This arm carries a touchscreen round a fixed vertical post, 28 mm in diameter. Datum: post axis, at the top of the 42 mm clamp ring the arm rests on. The ring has a stop tooth, 5 mm high and 28° wide, and the arm must turn 152° between its ends. Parallel to the post and 259 mm out, the screen's bracket turns in a 16 × 18 mm bush, 12 mm long, whose flange sits at height 50; its pivot reaches down to height 37 and is pulled from below by an M6 screw. A 5 mm stop pin stands 5 mm proud, 15 mm inward of that axis. Screen and bracket weigh 3 kg, and people push down with 50 N. Two leads run along the underside. Annual quantity 200.

Two parallel bores and a curved beam between them suit one milling from 6061 plate at this volume.

- **Hub:** a 28.2 mm bore. Its back half is relieved 5.5 mm from below, so a half circle runs over the tooth: 180 − 28 = 152°. A tapped M6 hole in the back takes a nylon-tipped screw as a brake.
- **Outer end:** a pad 26 mm thick. The 18 mm bush bore goes 15 mm deep and leaves an 11 mm web for the M6 screw to pull on. The stop pin's hole goes equally deep.
- **Beam:** 40 mm wide and 25 to 30 mm deep. 80 N bends it to about 3 MPa, so strength does not set it. The underside rises after the hub to make room for a cable duct, held by two M3 screws.

The post's 0.2 mm of play over about 31 mm of bore lets the outer end droop some 1.7 mm.

The part in CadQuery (millimetres):

```python
"""Swing arm."""

import cadquery as cq

POST = (28, 2)
SWING_L = 259
SWING_W = 40
SWING_ROUND = 6
SWING_END = (24, 50)
SWING_TOP = [(-20, 28, 0), (35, 57, 80), (150, 65, 500), (226, SWING_END[1], 40)]
SWING_UNDER = [(230, SWING_END[0], 30), (150, 37, 300), (75, 33, 90), (24, 0, 10), (-20, 0, 0)]
DUCT_SCREWS = (105, 165)
SWIVEL_PIN = (5, 20)
SWIVEL_STOP_R = 15
STOP_H = 5
PIN_BOND, POST_PLAY, SWING_BRAKE_Z = 0.03, 0.2, 16
PIVOT_D = 16
PIVOT_L = 14
PITCH = {2: 0.4, 2.5: 0.45, 3: 0.5, 4: 0.7, 5: 0.8, 6: 1, 8: 1.25, 12: 1.75}
CLEAR = {2.5: 2.9, 3: 3.4, 4: 4.5, 5: 5.5, 6: 6.6, 8: 9, 12: 13}


def rod(diameter, z0, z1, x=0):
    return cq.Workplane("XY", origin=(x, 0, z0)).circle(diameter / 2).extrude(z1 - z0)


def tap(x, z, size, depth, above=0.0):
    """Blind tapped holes: the core drill runs three pitches past the thread."""
    thread = rod(size, z - above, z + depth, x)
    core = rod(size - PITCH[size], z, z + depth + 3 * PITCH[size], x)
    return thread.union(core)


def rounded_outline(corners):
    """A closed outline from (x, y, corner radius)."""
    points = [c[:2] for c in corners]
    sketch = cq.Sketch().polygon([*points, points[0]])
    for x, y, radius in corners:
        if radius:
            sketch = sketch.vertices(cq.selectors.NearestToPointSelector((x, y, 0))).fillet(radius).reset()
    return sketch


POST_BORE = POST[0] + POST_PLAY
SWIVEL_PIN_X = SWING_L - SWIVEL_STOP_R
SWIVEL_PIN_Z = SWING_END[1] + STOP_H - SWIVEL_PIN[1]
GROOVE_H = STOP_H + 0.5

tip = SWING_L + SWING_W / 2
swing_side = rounded_outline([*SWING_TOP, (tip, SWING_END[1], 0), (tip, SWING_END[0], 0), *SWING_UNDER])
blank = cq.Workplane("XZ", origin=(0, SWING_W / 2, 0)).placeSketch(swing_side).extrude(SWING_W)


def swing_underside(x):
    """Height of the arm's underside."""
    line = cq.Edge.makeLine(cq.Vector(x, 0, -10), cq.Vector(x, 0, 90))
    return min(v.Z for v in blank.val().intersect(line).Vertices())


def is_ridge(edge):
    center = edge.Center()
    return (
        abs(abs(center.y) - SWING_W / 2) < 0.01
        and abs(edge.tangentAt(0.5).z) < 0.9
        and center.z > swing_underside(center.x) + 5
    )


plan = (
    cq.Workplane("XY")
    .center(SWING_L / 2, 0)
    .slot2D(SWING_L + SWING_W + 0.02, SWING_W + 0.02)
    .extrude(2 * SWING_END[1])
)
groove = cq.Workplane("XY").box(SWING_W, 2 * SWING_W, GROOVE_H, centered=(False, True, False)).translate((-SWING_W, 0, 0))
brake = cq.Workplane("YZ", origin=(-SWING_W / 2 - 1, 0, SWING_BRAKE_Z)).circle(6 / 2).extrude(8 + 1)

arm = (
    blank.edges()
    .filter(is_ridge)
    .fillet(SWING_ROUND)
    .intersect(plan)
    .cut(rod(POST_BORE, 0, 2 * SWING_END[1]))
    .cut(groove)
    .cut(brake)
    .cut(rod(PIVOT_D + 2, SWING_END[1] - PIVOT_L - 1, SWING_END[1], SWING_L))
    .cut(rod(CLEAR[6], 0, SWING_END[1], SWING_L))
    .cut(rod(SWIVEL_PIN[0] + PIN_BOND, SWIVEL_PIN_Z, SWING_END[1], SWIVEL_PIN_X))
)
for x in DUCT_SCREWS:
    arm = arm.cut(tap(x, swing_underside(x), 3, 9, above=2))

result = arm
```
